Design the bar that ties a quadcopter's motor sideways to the body. Take the motor's axis as datum and the line to the body's M3 screw, 98.5 mm away, as zero. A diagonal strut of equal thickness arrives at 38.6° on one side and shares the seat under the motor; this bar takes the two motor screws on the other side, M3 at 9.5 mm radius, at 25.7° and 115.7°. The bar must lock to the strut in the plane of the arms. A soft guard encloses the outer end and needs a stiff core at 115.7°, in a pocket whose tip has a 2.8 mm radius about a point 27 mm out. The body's plates grip the inner end in a 7.5 mm gap, up to 16 mm past the screw. The bar's share of full thrust is 10 N upward, 93 mm from the body's edge. The four corners mirror each other; 8,000 a year.

A flat piece can be turned over, so one routed shape serves both hands. The gap sets the sheet: 7.5 mm phenolic laminate.

The bar is 7.5 mm wide. At the body's edge the thrust gives 10 x 93 / 70 = 13 MPa, well under the 100 MPa or so that the laminate takes in bending. Round the body screw it swells to about 11.5 mm, which leaves 4 mm of material on each side of the 3.2 mm hole. It ends 7.5 mm past the screw.

At the motor it widens into half of the seat, with two screw holes and one prong. The prong's tip radius is 2.7 mm, so it slips into the guard with 0.1 mm of play. A slot 5.5 mm long and 2.4 mm wide runs along the prong.

A dovetail with a 4.5 mm neck and a 5.7 mm head locks into the strut. It resists pulling apart in the plane, yet slides out vertically for repair. The edges of one face have a 0.3 mm chamfer.

The part in OpenSCAD (millimetres):

```openscad
// Crossbar. The origin is the motor's axis, at the lower face. The brief's zero line, to the body's screw, lies at 199.3° from x; angles run anticlockwise.

$fn = 96;
eps = 0.01;

STRUT_T = 7.5;
MOTOR_X = 114.5;
MOTOR_Y = 91.5;
ARM_R = norm([MOTOR_X, MOTOR_Y]);
ARM_ANGLE = atan2(MOTOR_Y, MOTOR_X);
PAD_ANGLE = ARM_ANGLE / 2;  // the motor pad halves the angle between strut and crossbar
POST_X = 16;
STRUT_W = 10;
CROSSBAR_W = 7.5;
CROSSBAR_END = 8.5;
M3_HOLE = 3.2;
MOTOR_PCD = 19;
PRONG_R = 27;
FOOT_TIP_R = 4.3;
FOOT_NOTCH = 11.6;
FOOT_WAIST = [-1.3, 10.3];
FOOT_LOBE = 11.7;
FOOT_HEEL = -12.3;
FOOT_WALL = 1.5;
FOOT_PLAY = 0.1;
PRONG_SLOT = [13.5, 19, 2.4];  // from, to, width
SPLIT_V = -0.65;
DOVETAIL = [[1.2, 0, 1.2], [4, 4.2, 1.3]];
ARM_CHAMFER = 0.3;
CROSSBAR_EYE = [[CROSSBAR_END, 3.7, 1], [16.5, 6.2, 5], [21, CROSSBAR_W / 2, 3]];
CROTCH_R = 1.1;  // between strut and crossbar
HEEL_FILLET = 1.5;  // between crossbar and pad

function polar(radius, degrees) = radius * [cos(degrees), sin(degrees)];
function unit(v) = v / norm(v);
function corner(p, r = 0) = [p.x, p.y, r];

// Where two lines cross, each given as [point, direction].
function meet(line, other) =
    line[0] + line[1] * cross(other[0] - line[0], other[1]) / cross(line[1], other[1]);

// An anticlockwise outline through corners [x, y, radius], drawn in by inset.
function rounded(points, inset = 0) =
    let (
        n = len(points),
        ring = [
            for (i = [0 : n - 1])
                let (
                    before = points[(i + n - 1) % n],
                    after = points[(i + 1) % n],
                    p = [points[i].x, points[i].y],
                    r = points[i].z,
                    a = unit([before.x, before.y] - p),
                    b = unit([after.x, after.y] - p),
                    half = acos(a * b) / 2,
                    hand = cross(b, a) > 0 ? 1 : -1,  // 1 at outer corners, -1 at inner ones
                    way = unit(a + b),
                    centre = p + way * r / sin(half),
                    middle = atan2(-way.y, -way.x),
                    sweep = 180 - 2 * half,
                    steps = ceil(sweep / 360 * $fn)
                )
                each (r == 0
                    ? [p + way * hand * inset / sin(half)]
                    : [for (k = [0 : steps])
                        centre + polar(r - hand * inset, middle + hand * sweep * (k / steps - 0.5))])
        ],
        m = len(ring)
    )
    // arcs that touch share one point
    [for (i = [0 : m - 1]) if (norm(ring[i] - ring[(i + m - 1) % m]) > eps) ring[i]];

// A plate with its upper edge chamfered.
module plate(points) {
    low = rounded(points);
    top = rounded(points, ARM_CHAMFER);
    n = len(low);
    polyhedron(
        points = [
            for (p = low) [p.x, p.y, 0],
            for (p = low) [p.x, p.y, STRUT_T - ARM_CHAMFER],
            for (p = top) [p.x, p.y, STRUT_T]
        ],
        faces = [
            [for (i = [0 : n - 1]) i],
            [for (i = [n - 1 : -1 : 0]) 2 * n + i],
            for (layer = [0, n], i = [0 : n - 1])
                let (j = (i + 1) % n)
                each [
                    [layer + i, layer + n + i, layer + n + j],
                    [layer + i, layer + n + j, layer + j]
                ]
        ],
        convexity = 10
    );
}

// The crossbar's half of the two-pronged pad; x runs outward from the motor's axis.
inset = FOOT_WALL + FOOT_PLAY;
prong = polar(PRONG_R, -45);
tip_r = FOOT_TIP_R - inset;

function flank(start, hand) =
    let (
        way = prong - start,
        angle = atan2(way.y, way.x) + hand * asin(FOOT_TIP_R / norm(way))
    )
    [prong + polar(tip_r, angle + hand * 90), polar(1, angle)];

inner = flank([FOOT_NOTCH, 0], 1);
outer = flank([FOOT_WAIST.x, -FOOT_WAIST.y], -1);
axis = [[0, 0], [1, 0]];
lobe = [[0, inset - FOOT_LOBE], [1, 0]];

// Edges of strut and crossbar
strut_edge = [polar(STRUT_W / 2, -PAD_ANGLE - 90), polar(1, -PAD_ANGLE)];
bar_upper = [polar(CROSSBAR_W / 2, PAD_ANGLE + 90), polar(1, PAD_ANGLE)];
bar_lower = [polar(CROSSBAR_W / 2, PAD_ANGLE - 90), polar(1, PAD_ANGLE)];

// The crossbar's fillet runs into the round heel; both touch this line.
heel_r = 4 - inset;
heel = [FOOT_HEEL + 4, 4 - FOOT_LOBE];
heel_angle = PAD_ANGLE + 180
    + asin((CROSSBAR_W / 2 + HEEL_FILLET - heel * polar(1, PAD_ANGLE - 90)) / (heel_r + HEEL_FILLET));
heel_line = [heel + polar(heel_r, heel_angle), polar(1, heel_angle + 90)];

// A corner of the eye, on the upper (side = 1) or lower (side = -1) edge of the crossbar
function eye(c, side) =
    corner(polar(c.x - MOTOR_X, PAD_ANGLE) + polar(side * c.y, PAD_ANGLE + 90), c.z);

// Crossbar and motor pad, about the motor's axis; beyond the split the outline just closes.
arm_outline = [
    corner(meet(inner, axis), 0.6 + inset),
    [inner[0].x, -inner[0].y, 0],
    corner(strut_edge[0] - 30 * strut_edge[1]),
    corner(meet(strut_edge, bar_upper), CROTCH_R),
    for (i = [2 : -1 : 0]) eye(CROSSBAR_EYE[i], 1),
    for (c = CROSSBAR_EYE) eye(c, -1),
    corner(meet(bar_lower, heel_line), HEEL_FILLET),
    corner(meet(heel_line, lobe), heel_r),
    corner(meet(outer, lobe), 3 + inset),
    corner(meet(inner, outer), tip_r)
];

// All that belongs to the crossbar: its length, its half of the pad, and the dovetail that locks into the strut's half.
crossbar_side = [
    [ARM_R, SPLIT_V, 0],
    for (c = DOVETAIL) [c.x, SPLIT_V + c.y, c.z],
    for (i = [1 : -1 : 0]) [-DOVETAIL[i].x, SPLIT_V + DOVETAIL[i].y, DOVETAIL[i].z],
    [-ARM_R, SPLIT_V, 0],
    [-ARM_R, -ARM_R, 0],
    [ARM_R, -ARM_R, 0]
];

root = polar(MOTOR_X - POST_X, 180 + PAD_ANGLE);

module prong_slot() {
    wide = PRONG_SLOT[2];
    rotate(-45)
        hull()
            for (x = [PRONG_SLOT[0] + wide / 2, PRONG_SLOT[1] - wide / 2])
                translate([x, 0, -eps])
                    cylinder(d = wide, h = STRUT_T + 2 * eps);
}

difference() {
    intersection() {
        plate(arm_outline);
        plate(crossbar_side);
    }
    prong_slot();
    for (p = [polar(MOTOR_PCD / 2, 225), polar(MOTOR_PCD / 2, 315), root])
        translate([p.x, p.y, -eps])
            cylinder(d = M3_HOLE, h = STRUT_T + 2 * eps);
}
```
